Between a living muscle above and a thin ribbon below hangs a link, with no guide of its own. Please design that link. Datum: its inner lower edge, the heel, which sits 0.7 from the spine's mid-plane with the finger straight.

- Muscle: three gel sheets of 0.35, stacked, with holes in 3 rows of 6 at 0.7 pitch. The middle row is 2.7 above the heel, and the tissue's inner face 0.55 out from it.
- Ribbon: polyester, 1.0 × 0.0045, leaving downward. The line of pull passes 0.9 outside the heel.
- Spine: conductors on its face reach 0.45 from the mid-plane. The link travels 0.8 down, along a line 7° off the spine, which brings the heel to 0.6. It must never touch.

The muscle pulls up to 14 mN. The link lives in culture medium at 37 °C and may leach nothing. Sixty a year.

With no guide, the link hangs wherever its two pulls put it. The ribbon's seat therefore goes on the line of pull, 0.9 out from the heel, so the link does not tip inward and the heel keeps 0.15 from the conductors at full stretch.

The body is a plate 0.55 thick, 4.0 high and 4.2 deep. At its lower end a foot reaches 1.15 out and is 0.9 high. A notch across the foot, 0.25 deep and 1.2 wide, forms the seat. The ribbon is bonded on about 0.9 mm² there, so 14 mN is about 0.016 MPa, in shear.

Eighteen posts, 0.25 in diameter and 1.15 tall, take the 1.05 stack on their parallel length; a 0.05 chamfer helps threading. Edges of the profile are rounded to 0.1.

It is printed in resin on its back, which leaves the posts upright and free of supports, then sealed with sprayed lacquer.

The model, in build123d:

```python
"""Moving anchor. Origin at the heel. The seat lies on the line of pull, so the heel hangs over 0.1 clear of the tracks at full stretch."""

from build123d import *

DEPTH = 4.2
EDGE_R, LEAD_IN = 0.1, 0.05
DRUM_W = 1.2
POST_D, POST_L, POST_PITCH, POST_ROWS = 0.25, 1.15, 0.7, 3
POST_COLUMNS, SEAT_DEPTH = 6, 0.25  # posts in depth, and the ribbon's seat, a notch across the foot
PLATE_T, PLATE_H, FOOT_W, FOOT_H = 0.55, 4.0, 1.15, 0.9
PLATE_POSTS = 2.7  # the middle row, above the heel


def posts(seat):
    """The 18 posts on which one end of a muscle is threaded."""
    with BuildPart(mode=Mode.PRIVATE) as field:
        with BuildSketch(seat), GridLocations(POST_PITCH, POST_PITCH, POST_COLUMNS, POST_ROWS):
            Circle(POST_D / 2)
        extrude(amount=POST_L)
        chamfer(field.edges().filter_by(GeomType.CIRCLE).group_by(Axis(seat.origin, seat.z_dir))[-1], LEAD_IN)
    return field.part


with BuildPart() as anchor:
    with BuildSketch(Plane.XZ) as side:
        Rectangle(PLATE_T, PLATE_H, align=Align.MIN)
        Rectangle(FOOT_W, FOOT_H, align=Align.MIN)
        fillet(side.vertices(), EDGE_R)
    extrude(amount=DEPTH / 2, both=True)
    with Locations((FOOT_W, 0, FOOT_H / 2)):  # the ribbon's seat
        Box(2 * SEAT_DEPTH, DRUM_W, FOOT_H, mode=Mode.SUBTRACT)
    add(posts(Plane((PLATE_T, 0, PLATE_POSTS), x_dir=(0, 1, 0), z_dir=(1, 0, 0))))

result = anchor.part
```
